This is the first gear of a zoom drive. Distances run forward from the bearing's inner ring, which is 6.9 mm across.

- Shaft: 5 mm, with a flat 2 mm from its axis. The gear's back end pushes against the inner ring, and only that ring, to set the shaft's end play.
- Mating gear: brass, 48 teeth, module 0.5, 20° pressure angle, centre distance 17 mm, between 11.95 and 16.95 mm.
- A separate ring, 16 mm across, 6 long with an 8 mm bore, carries an M3 set screw that bears on the shaft's flat. It must clear the mating gear.
- Another hub starts at 17.7 mm.
- Ratio to the mating gear: 1 to 2.4.
- Torque up to 0.147 N·m.
- 200 a year, lightly greased, clean room.

The ratio gives 48 / 2.4 = 20 teeth, a 10 mm pitch circle. The tooth force is 0.147 / 0.005 = 29 N, and bends the teeth to about 40 MPa. Stainless 303 carries that and turns, reams and hobs well.

The hob needs a free run past the teeth. The spigot behind them is therefore 7.94 mm, under the 8.75 mm root circle, and the larger clamping ring slides on afterwards. A 3.4 mm hole in the spigot lets its screw through to the shaft's flat.

The teeth are 10.5 mm long. That puts the ring 4.75 mm behind the mating gear, whose tip circle it would otherwise cut into.

The last 1.2 mm is a 6.5 mm land that touches the inner ring alone. The bore is reamed to 5.02 mm, and the whole piece is 17.7 mm long.

CAD program (build123d, mm):

```python
"""Pinion. z = 0 is the teeth's front end, 17.7 mm forward of the bearing's inner ring; z runs back toward that ring."""

import math
from build123d import *

EDGE = 0.3
PILOT = 0.06  # play of a spigot, off the shaft
SLIP = 0.02  # play in a reamed hole
CLEAR = {2: 2.4, 3: 3.4, 4: 4.5}  # clearance holes
MODULE, PRESSURE_ANGLE, BACKLASH, PINION_EDGE = 0.5, 20, 0.05, 0.1
PINION_TEETH = 20
X_TEETH = -18.5
SHAFT_D = 5
X_HOUSING = 0.2
BEARING_FLANGE = 1
LAND_D = 6.5
PINION_FACE = 10.5
PINION_SPIGOT = 8
COLLAR_L = 6
PINION_L = X_HOUSING - BEARING_FLANGE - X_TEETH  # pushed up to the front bearing, it sets the end play
PINION_SCREW_Z = PINION_FACE + COLLAR_L / 2
HUB_BORE = SHAFT_D + SLIP
PINION_OUT = [(MODULE * (PINION_TEETH + 2), PINION_FACE), (PINION_SPIGOT - PILOT, COLLAR_L), (LAND_D, PINION_L - PINION_FACE - COLLAR_L)]
PINION_IN = [(HUB_BORE, PINION_L)]


def polar(radius, angle):
    return radius * math.cos(math.radians(angle)), radius * math.sin(math.radians(angle))


def radial(angle, z, radius):
    """A frame at that radius whose z points outward and whose x runs along the axis."""
    return Plane((*polar(radius, angle), z), x_dir=(0, 0, 1), z_dir=(*polar(1, angle), 0)).location


def length_of(steps):
    return sum(length for _, length in steps)


def contour(steps, edge=EDGE, bore=False):
    """Corners (radius, z) of a run of steps, each outer corner broken. A pair of diameters is a cone."""
    ends = [d if isinstance(d, tuple) else (d, d) for d, _ in steps]
    way, z, points = (1 if bore else -1), 0, []
    for k, ((first, last), (_, length)) in enumerate(zip(ends, steps)):
        before = way * (ends[k - 1][1] - first) / 2 if k else edge
        after = way * (ends[k + 1][0] - last) / 2 if k + 1 < len(steps) else edge
        a, b = (0 if first != last else max(0, min(edge, drop)) for drop in (before, after))
        for point in ((first / 2 + way * a, z), (first / 2, z + a), (last / 2, z + length - b), (last / 2 + way * b, z + length)):
            if not points or math.dist(point, points[-1]) > 1e-6:
                points.append(point)
        z += length
    return points


def section(outside, inside=None, grooves=(), reliefs=(), edge=EDGE):
    """Half section of a turned piece, with its grooves outside and its reliefs inside."""
    hole = contour(inside, min(edge, EDGE), bore=True) if inside else [(0, 0), (0, length_of(outside))]
    with BuildSketch(Plane.XZ) as half:
        Polygon(*contour(outside, edge), *reversed(hole), align=None)
        for d, z, width in grooves:
            with Locations((d / 2, z)):
                Rectangle(d, width, align=Align.MIN, mode=Mode.SUBTRACT)
        for d, z, width in reliefs:
            with Locations((0, z)):
                Rectangle(d / 2, width, align=Align.MIN, mode=Mode.SUBTRACT)
    return half.sketch


def tooth_outline(teeth):
    """Involute spur teeth, the first on +x."""
    pitch_r = MODULE * teeth / 2
    base_r, root_r, tip_r = pitch_r * math.cos(math.radians(PRESSURE_ANGLE)), pitch_r - 1.25 * MODULE, pitch_r + MODULE

    def involute(r):
        pressure = math.acos(min(1, base_r / r))
        return math.tan(pressure) - pressure

    def flank(middle, side):
        half = (math.pi * MODULE / 2 - BACKLASH) / (2 * pitch_r) + involute(pitch_r)
        return [polar(r, middle + side * math.degrees(half - involute(r))) for r in (root_r, max(root_r, base_r), pitch_r, tip_r)]

    edges = []
    for k in range(teeth):
        rising, falling, following = flank(k * 360 / teeth, -1), flank(k * 360 / teeth, 1), flank((k + 1) * 360 / teeth, -1)
        edges += [Edge.make_three_point_arc(*rising[1:]), Edge.make_line(rising[-1], falling[-1]),
                  Edge.make_three_point_arc(*falling[1:]), Edge.make_line(falling[0], following[0])]
        if base_r > root_r:  # radial below the base circle
            edges += [Edge.make_line(*rising[:2]), Edge.make_line(*falling[:2])]
    return Face(Wire(edges))


def gear_blank(outside, inside, edge=EDGE):
    """Half section of a gear whose first step carries the teeth: it breaks their ends and leaves their tips."""
    (tip, face), *hub = outside
    return section([(tip + 0.1, face), *hub], inside, edge=edge)


with BuildPart() as pinion:
    extrude(tooth_outline(PINION_TEETH), amount=PINION_L)
    revolve(gear_blank(PINION_OUT, PINION_IN, PINION_EDGE), mode=Mode.INTERSECT)
    with Locations(radial(0, PINION_SCREW_Z, PINION_SPIGOT / 2)):
        Hole(CLEAR[3] / 2, PINION_SPIGOT / 2)  # the collar's set screw passes here to the shaft's flat

result = pinion.part
```
